The ball nut of a linear slide pushes the carriage through this housing. Datum: screw axis at the nut's flange face.
- Nut: body 28 mm, 47 long; flange 48 across, cut to 40 high; six 5.5 mm holes for M5 on a 38 circle, at 0, 45, 135, 180, 225 and 315 degrees.
- Carriage: flat seat 54 wide, 21 above the axis, with four 5.5 mm holes for M5 at 42 x 24, centred 20 from the datum, and two cross slots for 4 mm pins at x ±21, midway between the holes and 6 deep.
- The seat's height may differ from the nut's by up to 0.2 mm, and the screw must not be bent by it.
- It travels in a channel 60 wide, whose floor is 26.5 below the axis.
- Thrust, both ways: 694 N continuous, 2.1 kN peak, and 3.6 kN when the slide runs into a stop.
- Quantity: 1,000 a year.

A close bore would force the nut to the seat's height and bend the screw. The bore is therefore 28.5, which gives the 28 mm body 0.25 all round, as much as M5 screws have in the flange's holes. The nut settles first and is then tightened.

Thrust passes through two 4 mm dowels pressed 7 deep into the top, which stand out 5 into the carriage's slots. After chamfers 4.3 of that bears: 2,100 / (2 × 4 × 4.3) = 61 MPa at peak, and 105 MPa at 3.6 kN. The carriage's 6063-T6 takes that.

The housing is 52 wide, so that the M5 threads at x ±21 keep 2.5 of metal outside them, and 40 long. It ends 20 below the axis, level with the flange's flats and 6.5 above the floor. Its lower corners are cut off by 8.

Top, flange face and bore are milled in one set-up, because a flange face out of square with the top would tilt the nut on its screw.

The part in CadQuery (millimetres):

```python
"""Nut housing."""

import math
import cadquery as cq

AXIS_Z = 53
LEAD_IN = 0.5  # chamfer at the mouth of the bore
EDGE = 0.3  # broken edges, and the mouths of dowel holes
PITCH = {3: 0.5, 4: 0.7, 5: 0.8, 6: 1, 8: 1.25, 12: 1}
DOWEL_TIGHT = 3.97
DOWEL_DRILL, DOWEL_RUN_OUT = 3.8, 1
DOWEL_IN = 7
TUNNEL_Z = 74
NUT_D = 28
FLANGE_CIRCLE, FLANGE_ANGLES, FLANGE_M, FLANGE_THREAD = 38, (0, 45, 135, 180, 225, 315), 5, 12
HOUSING_WIDTH, HOUSING_LENGTH, HOUSING_BELOW, HOUSING_CORNER = 52, 40, 20, 8
HOUSING_TOP = TUNNEL_Z - AXIS_Z
HOUSING_BORE = NUT_D + 0.5  # as much room as the flange's screws have: the nut settles to the screw's height before they are tightened
HOUSING_HOLES, HOUSING_M, HOUSING_THREAD = (42, 24), 5, 11


def pair(*points):
    """Each point and its mirror image across the middle."""
    return [(side * p[0], *p[1:]) for p in points for side in (-1, 1)]


def both_halves(half):
    """A whole outline from its +x half."""
    return [*half, *[(-x, z) for x, z in reversed(half)]]


def on_circle(d, angles, height=0):
    return [(d / 2 * math.cos(math.radians(a)), height + d / 2 * math.sin(math.radians(a))) for a in angles]


def grid(across, along, middle=0):
    return pair((across / 2, middle - along / 2), (across / 2, middle + along / 2))


def tap_drill(m):
    return round(m - PITCH[m] + 0.01, 1)


def drill_depth(m, thread):
    """A blind hole is drilled three pitches deeper than its thread."""
    return round(thread + 3 * PITCH[m], 1)


def tapped(body, points, m, thread, lead_in=EDGE):
    """Blind tapped holes in the body's workplane: thread, countersink and the tap drill's run-out."""
    return (
        body.pushPoints(points)
        .cskHole(m, m + 2 * lead_in, 90, thread)
        .pushPoints(points)
        .hole(tap_drill(m), drill_depth(m, thread))
    )


def dowel_holes(body, points, d, depth):
    """Blind reamed holes in the body's workplane, with their drill's run-out."""
    return (
        body.pushPoints(points)
        .cskHole(d, d + 2 * EDGE, 90, depth)
        .pushPoints(points)
        .hole(DOWEL_DRILL, depth + DOWEL_RUN_OUT)
    )


HOUSING_DOWEL_X = HOUSING_HOLES[0] / 2
FLANGE_PLACES = on_circle(FLANGE_CIRCLE, FLANGE_ANGLES)

side = HOUSING_WIDTH / 2
housing = (
    cq.Workplane("XZ")
    .polyline(both_halves([(side - HOUSING_CORNER, -HOUSING_BELOW), (side, HOUSING_CORNER - HOUSING_BELOW), (side, HOUSING_TOP)]))
    .close()
    .extrude(-HOUSING_LENGTH)
    .pushPoints([(0, 0)])
    .cskHole(HOUSING_BORE, HOUSING_BORE + 2 * LEAD_IN, 90, HOUSING_LENGTH)
)
housing = tapped(housing, FLANGE_PLACES, FLANGE_M, FLANGE_THREAD)

housing = housing.copyWorkplane(cq.Workplane("XY", origin=(0, 0, HOUSING_TOP)))
housing = tapped(housing, grid(*HOUSING_HOLES, HOUSING_LENGTH / 2), HOUSING_M, HOUSING_THREAD)
housing = dowel_holes(housing, pair((HOUSING_DOWEL_X, HOUSING_LENGTH / 2)), DOWEL_TIGHT, DOWEL_IN)

result = housing
```
